A cylinder's rod eye has to turn on the underside of a steel lever. The eye is 14 mm wide with a bore of 10. The lever is 8 thick and has a reamed 10 hole; take its underside as zero. The eye hangs directly below it and must stay on, yet come off in the field without a press. Nothing may stand above the lever's upper face, since a bearing block passes close over it.

The rod pushes with 563 N and pulls with 484 N, up to eight strokes a second, in dust and splash water. Quantity is 320 a year.

The stud carries the eye from one side only, so bending sizes it. The force acts 7.2 below the lever: 563 N × 7.2 mm = 4.1 N·m. On a diameter of 9.94 that is 42 MPa, low enough for a reversing load in plain S355. I choose that steel because the stud is welded in.

It runs through the lever's hole over the full 8. A 0.8 chamfer at the top makes a groove for the weld, which can then stay flush.

At 9.94 all the way up, the stud would be 0.06 loose in that hole, so the weld at the top would take all the bending: 563 N × 15.2 mm = 8.6 N·m, or 176 MPa in a seam 0.8 deep. Reversing up to eight times a second, that would crack it. The upper 8 is therefore turned to 10 s6 (10.023 to 10.032) and pressed into the hole; if that is reamed to H7, the grip is 0.008 to 0.032. The hole's wall takes the bending, and the weld on the far side only keeps the stud from working out.

Below, a groove starts at 14.4, which leaves the 14 eye 0.4 of play. It is 1.05 wide and 8 in diameter, for a standard E-clip that a screwdriver removes. Another 3 of stud follows it, with a chamfer that leads the eye on. The whole piece is 26.4 long, turned from bright bar in one chucking and zinc plated after welding.

CAD program (build123d, mm):

```python
"""Eye stud."""

from math import radians, tan
from build123d import *

LEVER_T = 8
RAM_EYE = 10
RAM_EYE_W = 14
STUD_GROOVE = RAM_EYE_W + 0.4  # from the face that the eye lies under
STUD_SEAT = 10.03  # s6, pressed into the lever's reamed hole


def outline(*corners):
    """A face through corners (u, v) or (u, v, radius)."""
    points, edges, ends = [Vector(*c[:2]) for c in corners], [], []
    for k, corner in enumerate(corners):
        here = points[k]
        back, ahead = (points[k - 1] - here).normalized(), (points[(k + 1) % len(points)] - here).normalized()
        reach = corner[2] / tan(radians(back.get_angle(ahead) / 2)) if len(corner) > 2 else 0
        ends.append((here + back * reach, here + ahead * reach, -back))
    for k, (start, end, heading) in enumerate(ends):
        if (start - ends[k - 1][1]).length > 1e-6:
            edges.append(Edge.make_line(ends[k - 1][1], start))
        if (end - start).length > 1e-6:
            edges.append(Edge.make_tangent_arc(start, heading, end))
    face = Face(Wire(edges))
    return face if face.normal_at().Z > 0 else -face


def turned(*corners):
    """The half section (radius, z) of a round piece."""
    return Plane.XZ * outline(*corners)


def clipped_stud(grip):
    """Hangs from z = 0, with a groove for a DIN 6799 clip."""
    r, groove = RAM_EYE / 2 - 0.03, -grip
    return (0, groove - 4), (r - 0.8, groove - 4), (r, groove - 3.2), (r, groove - 1.05), (4, groove - 1.05), (4, groove), (r, groove), (r, 0)


seat = STUD_SEAT / 2
with BuildPart() as part:
    revolve(turned(*clipped_stud(STUD_GROOVE), (seat, 0), (seat, LEVER_T - 0.8), (seat - 0.8, LEVER_T), (0, LEVER_T)))

result = part.part
```
